- Keeps 150 g of worm grease around a robot's flipper gear and clutch. Two such parts meet at the wheel's middle plane and close the set.
- Datum: the 25 mm shaft's axis, at that plane.
- Turning inside: a wheel 106 mm in diameter and 18 mm wide, and a clutch reaching 44 mm to one side.
- Above: the flat underside of a metal bridge, 44 mm from the axis. It has 3.2 mm holes in a 3 mm floor, at ±36 mm along and ±38 mm out from the plane. Over the wheel it is open, 62 mm along and 44 mm across; the wheel reaches 9 mm up into this opening to meet its worm.
- Shaft seals: 25 × 35 × 7 mm, one each side, from 47 to 54 mm out.
- Room: 79 mm around the axis, 65 mm to each side.
- It carries no gear load, only grease, warmth and vibration.
- 40 a year.

With no gear load to carry, the case can be a thin shell: 3 mm walls around a 112 mm bore, 3 mm clear of the wheel. Nylon powder printing makes the drum, seal boss and screw blocks in one piece, and 40 a year would not repay a mould.

The clutch reaches 44 mm to one side only. I still make each half 45.5 mm deep inside, so the same piece, turned round, serves both sides.

The top is cut flat at 44 mm and lies against the bridge. Two blocks there take thread-forming screws in 2.3 mm pilot holes. Three ears on the seam, 5 mm thick, take M4 bolts; the bridge closes the fourth side.

Each end wall carries a boss with a 35 mm seat for the seal. Behind it, the hole narrows to 28 mm, which gives the seal a stop and still clears the shaft by 1.5 mm all round.

The model, in build123d:

```python
"""Gear case. One half; y points to the bridge, and z away from the seam."""

import math
from build123d import *

SIDES = (1, -1)  # right, left
CLEAR = {3: 3.4, 4: 4.5, 5: 5.5, 6: 6.6, 8: 9}


def polar(r, degrees):
    return r * math.cos(math.radians(degrees)), r * math.sin(math.radians(degrees))


CASE_SEAL = (25, 35, 7)
SKIN = 3
WORM_MODULE = 2
WORM_D = 26
WHEEL_TEETH = 50
WORM_CENTRES = (WORM_D + WORM_MODULE * WHEEL_TEETH) / 2
CLUTCH_END = 44
BRIDGE_H = 38
CASE_R, CASE_WALL, CASE_HALF, CASE_TOP = 56, 3, CLUTCH_END + 1.5, WORM_CENTRES - BRIDGE_H / 2  # inside; its open top lies against the bridge
CASE_SCREWS, CASE_EARS, CASE_EAR_D, CASE_EAR_T = [(s * 36, 38) for s in SIDES], [polar(CASE_R + 8, a) for a in (0, 180, 270)], 12, 5
CASE_SEAL_AT = CASE_HALF + 1.5
TAPPING_PILOT = 2.3


def rounded(points, r, inset=0.0):
    """A convex outline with round corners, moved inward by inset."""
    with BuildSketch(mode=Mode.PRIVATE) as outline:
        Polygon(*points[::1 if sum(a[0] * b[1] - a[1] * b[0] for a, b in zip(points, [*points[1:], points[0]])) > 0 else -1], align=None)
        if inset:
            offset(amount=-inset, kind=Kind.INTERSECTION)
        fillet(outline.vertices(), r)
    return outline.sketch


def oblong(x0, x1, y0, y1, r):
    return rounded([(x0, y0), (x1, y0), (x1, y1), (x0, y1)], r)


def pierce(places, d, depth=SKIN):
    """Takes round holes out of a wall, at places whose z points out of it."""
    with Locations(*places):
        Cylinder(d / 2, 2 * depth + 0.2, mode=Mode.SUBTRACT)


def bore(d, z0, z1, at=(0, 0)):
    with Locations((*at, (z0 + z1) / 2)):
        Cylinder(d / 2, abs(z1 - z0), mode=Mode.SUBTRACT)


def round_bar(d, z0, z1, at=(0, 0)):
    with Locations((*at, (z0 + z1) / 2)):
        Cylinder(d / 2, abs(z1 - z0))


def block(x0, x1, y0, y1, z0, z1, r=1.0):
    extrude(Plane.XY.offset(z0) * oblong(x0, x1, y0, y1, r), z1 - z0)


with BuildPart() as case:
    round_bar(2 * (CASE_R + CASE_WALL), 0, CASE_HALF + CASE_WALL)
    fillet(case.edges().sort_by(Axis.Z)[-1], CASE_WALL)
    for ear in CASE_EARS:
        round_bar(CASE_EAR_D + 2, 0, CASE_EAR_T, ear)
    round_bar(CASE_SEAL[1] + 10, CASE_HALF, CASE_SEAL_AT + CASE_SEAL[2])
    bore(2 * CASE_R, 0, CASE_HALF)
    for w, x in CASE_SCREWS:
        block(w - 4.5, w + 4.5, CASE_TOP - 12, CASE_TOP + 2, x - 4.5, CASE_HALF + 1, 2)
    with Locations((0, CASE_TOP, 0)):
        Box(4 * CASE_R, CASE_R, 4 * CASE_R, align=(Align.CENTER, Align.MIN, Align.CENTER), mode=Mode.SUBTRACT)
    bore(CASE_SEAL[1], CASE_SEAL_AT, CASE_SEAL_AT + CASE_SEAL[2])
    bore(CASE_SEAL[0] + 3, 0, CASE_SEAL_AT)
    pierce(CASE_EARS, CLEAR[4], CASE_EAR_T)
    pierce([Location((w, CASE_TOP, x), (90, 0, 0)) for w, x in CASE_SCREWS], TAPPING_PILOT, 11)

result = case.part
```
